Under a storage cabinet of about 710 kg loaded, two identical beams, 800 a year, bring the weight from the side walls, 599 mm either side of the centreline, to four castors or four levelling feet on uneven floors. From the centreline, the body's bottom plane and the inner face of the floor's front or rear flange, the floor's underside lies 84.8 mm up, the rear flange comes down only to 41 mm, and side flanges limit the length to ±597.6 mm. Castor plates of 100 x 80 mm, the long side along the beam, have M8 bolts on 80 x 60 mm and centre at ±535 mm, 50 mm in; M12 feet stand at ±380 mm, 55 mm in, both screw into tapped pads on the beam, and an M4 chain screw and an M5 earth screw enter from below at -35 and 80 mm, 20 mm in.

The worst bending comes on the feet, which stand 219 mm inside the walls. If two carry it all, half of 710 kg is 3,480 N and the moment 762 N·m. A channel folded from 5 mm stainless 304 has a section modulus of about 12,100 mm³ and sees 63 MPa.

The tall leg, 84.8 mm, props the floor; the other is 62 mm and laps the rear flange by 21 mm for a weld. The base is 110 mm wide, which leaves 90 mm flat between the bends, so the castor plates sit fully. At 1,192.8 mm long, it has 1.2 mm of room at each end.

Castor bolts and feet pass through 9 and 13 mm holes into their pads. The chain and earth screws are tapped into the channel itself, where 5 mm gives M5 one full diameter of thread. Both beams get all the holes, so front and rear are one part. Holes near bends are drilled afterwards.

The model, in CadQuery:

```python
"""Base channel."""

import cadquery as cq

WALL = 1.2
PLATE = 5
WIDTH = 1200
BOTTOM = 101
FLOOR = 187
PLINTH_H = 62
INSIDE_X = WIDTH / 2 - WALL
CHANNEL_W = 110
CASTOR_X = 535
CASTOR_Y = 50
CASTOR_BOLTS = [(x, y) for x in (-40, 40) for y in (-30, 30)]  # EN 12532 top plate
FOOT_X = 380
FOOT_Y = 55
CHAIN_X, GROUND_X, GROUND_Y = -35, 80, 20

LEG_H = FLOOR - BOTTOM - WALL

# its low leg lies on the floor's flange, its high leg props the floor
channel = (
    cq.Workplane("YZ")
    .polyline([
        (0, PLINTH_H),
        (0, 0),
        (CHANNEL_W, 0),
        (CHANNEL_W, LEG_H),
        (CHANNEL_W - PLATE, LEG_H),
        (CHANNEL_W - PLATE, PLATE),
        (PLATE, PLATE),
        (PLATE, PLINTH_H),
    ])
    .close()
    .extrude(INSIDE_X - 2 * WALL, both=True)
)

# bends: inside radius PLATE, outside radius 2 * PLATE
inside = cq.selectors.BoxSelector((-INSIDE_X, 1, 1), (INSIDE_X, CHANNEL_W - 1, 2 * PLATE))
channel = channel.edges("|X").edges(inside).fillet(PLATE)
channel = channel.edges("|X").edges("<Z").fillet(2 * PLATE)

channel = (
    channel.copyWorkplane(cq.Workplane("XY", origin=(0, 0, PLATE)))
    .pushPoints([(cx + x, CASTOR_Y + y) for cx in (-CASTOR_X, CASTOR_X) for x, y in CASTOR_BOLTS])
    .hole(9)
    .pushPoints([(-FOOT_X, FOOT_Y), (FOOT_X, FOOT_Y)])
    .hole(13)
    .pushPoints([(CHAIN_X, GROUND_Y)])
    .hole(4)  # M4
    .pushPoints([(GROUND_X, GROUND_Y)])
    .hole(5)  # M5
)

result = channel
```
